Inside the welded aluminium box that joins two hulls, this cross wall ties floor, top, front and rear together against a twist of 150 N m. The box is 480 mm long and 186 mm high outside, of 2 mm sheet, with 3 mm inside radii where floor meets walls. Measured from the middle of its length and up from its underside, a 24 mm conduit ends in the wall 208 mm aft at height 66 mm, and cables cross 208 mm forward and 208 mm aft at height 140 mm, in grommets for 25 mm holes. Cooling air, 59 m³/h, must flow through freely, and an air stack 122 mm square and 134 mm high with its fan is passed through during assembly. Yearly need: 30.

A frame does this job: material at the edge to hold the box square, and a hole in the middle for air and assembly.

It is laser-cut from 2 mm 5052, the box's own alloy and thickness, so the welds join like to like. The outline is 476 × 182 mm, the inside of the box. Its lower corners have a 3.5 mm radius, to clear the 3 mm bends.

The window is 350 × 146 mm. The 134 mm stack passes with 12 mm to spare, and the air moves at only 0.0164 / 0.051 = 0.3 m/s. That leaves 12 mm of sheet below, 24 mm above and 63 mm at each side. The wide sides carry the conduit's hole of 24.4 mm and the two grommet holes, with about 20 mm of metal between grommet and window. Corners of 20 mm radius spread the stress from the twist.

The part in OpenSCAD (millimetres):

```openscad
// Rib.

$fn = 96;

SOCKET_X = -208;
SHEET = 2;
BEND_R = 3;
BRIDGE_LENGTH = 480;
BRIDGE_HEIGHT = 186;
RIB_WINDOW = [350, 146];
RIB_SILL = 14;
RIB_WAYS = [[SOCKET_X, 140], [-SOCKET_X, 140]];
GROMMET_HOLE = 25;
CONDUIT_D = 24;
CONDUIT_Z = 66;
CONDUIT_HOLE = CONDUIT_D + 0.4;
WINDOW_R = 20;

// Round holes, each [x, y, diameter].
module drilled(holes) {
    for (h = holes)
        translate([h[0], h[1]])
            circle(d = h[2]);
}

// A rectangle on y = 0 whose lower corners are rounded.
module channel(width, height, radius) {
    hull() {
        for (side = [-1, 1])
            translate([side * (width / 2 - radius), radius])
                circle(r = radius);
        translate([-width / 2, radius])
            square([width, height - radius]);
    }
}

module rounded_rectangle(size, radius) {
    offset(r = radius)
        square([size[0] - 2 * radius, size[1] - 2 * radius], center = true);
}

// x along the craft, y up from the bridge's underside.
module rib_outline() {
    difference() {
        translate([0, SHEET])
            channel(BRIDGE_LENGTH - 2 * SHEET, BRIDGE_HEIGHT - 2 * SHEET, BEND_R + 0.5);
        translate([SOCKET_X, CONDUIT_Z])
            circle(d = CONDUIT_HOLE);
    }
}

module rib() {
    linear_extrude(height = SHEET)
        difference() {
            rib_outline();
            translate([0, RIB_SILL + RIB_WINDOW[1] / 2])
                rounded_rectangle(RIB_WINDOW, WINDOW_R);
            drilled([for (at = RIB_WAYS) [at[0], at[1], GROMMET_HOLE]]);
        }
}

rib();
```
